On a lifting carriage, a horizontal arm reaches 1.8 m rearward to hold a concrete pump. The arm meets a cross beam, and an upright rises from the same spot. The corner between them needs stiffening on each side of the carriage.

Datum is the beam's axis, y forward, z up. The beam is 200 × 200 mm and ends flush with the outer faces of arm and upright, so all three share one flat plane. The arm is 160 mm high, centred on z = 0, and runs back from y −100. A tread lies on top of it from y −305 rearward, and reaches out over your part. The upright is 200 mm deep, centred on y = 0, and starts at z = 100. A second 200 × 200 mm beam continues outward from your part.

A full pump and hopper bring 60 kN m into the upright, half of it along this arm. Eight a year, in wet concrete.

Arm, beam and upright end on one plane, so one flat plate can join all three. It is 25 mm S355, cut and welded on. The plate is the same from both faces and fits either side of the carriage.

Round the beam it is 230 mm square, which leaves at least 15 mm for the weld all round the outer beam. On the inside it leaves 15 mm below and in front; the upright and the arm cover the beam's other two sides. From there one leg runs back to y −500 along the arm, the other up to z 500 along the upright. Both taper to 100 mm, since the moment passes into the boxes along the way.

The inner corner is filled in where the load turns. At the foot of the upright the plate is 382 mm deep: 60 × 10⁶ / (25 × 382² / 6) = 99 MPa, even without the upright's help. On the arm's side, at y −200, it is 240 mm deep and sees 30 × 10⁶ / (25 × 240² / 6) = 125 MPa.

CAD program (FreeCAD, mm):

```python
"""Carriage knee."""

import FreeCAD as App
import Part
from FreeCAD import Vector

EDGE_BREAK = 0.5  # on cut edges that hands and hoses meet
PLATE = 25
KNEE_HALF, KNEE_REACH, KNEE_RISE = 115, 500, 500  # the plates across the pump beam


def plate(thickness, corners):
    """A flat piece about z = 0."""
    points = [Vector(x, y, -thickness / 2) for x, y in corners]
    rim = Part.makePolygon(points + points[:1])
    return Part.Face(rim).extrude(Vector(0, 0, thickness))


def broken(blank):
    """A plate with its cut edges chamfered on both faces."""
    rims = [e for e in blank.Edges if abs(e.CenterOfMass.z) > PLATE / 2 - 0.01]
    return blank.makeChamfer(EDGE_BREAK, rims)


def arm_plate(top):
    """Closes the pump beam, and runs back along the side of an arm."""
    return plate(PLATE, [(-KNEE_REACH, 50), (-KNEE_REACH, -50), (-KNEE_HALF, -KNEE_HALF), (KNEE_HALF, -KNEE_HALF), (KNEE_HALF, KNEE_HALF), *top])


def make_carriage_knee():
    """Takes the hopper's moment from the beam and the inner arm into the upright.
    Drawn flat: x here is the carriage's y, and y is its z."""
    return broken(arm_plate([(50, KNEE_RISE), (-50, KNEE_RISE), (-KNEE_HALF - 5, 260), (-200, 140), (-300, 80)]))


result = make_carriage_knee()
Part.show(result)
```
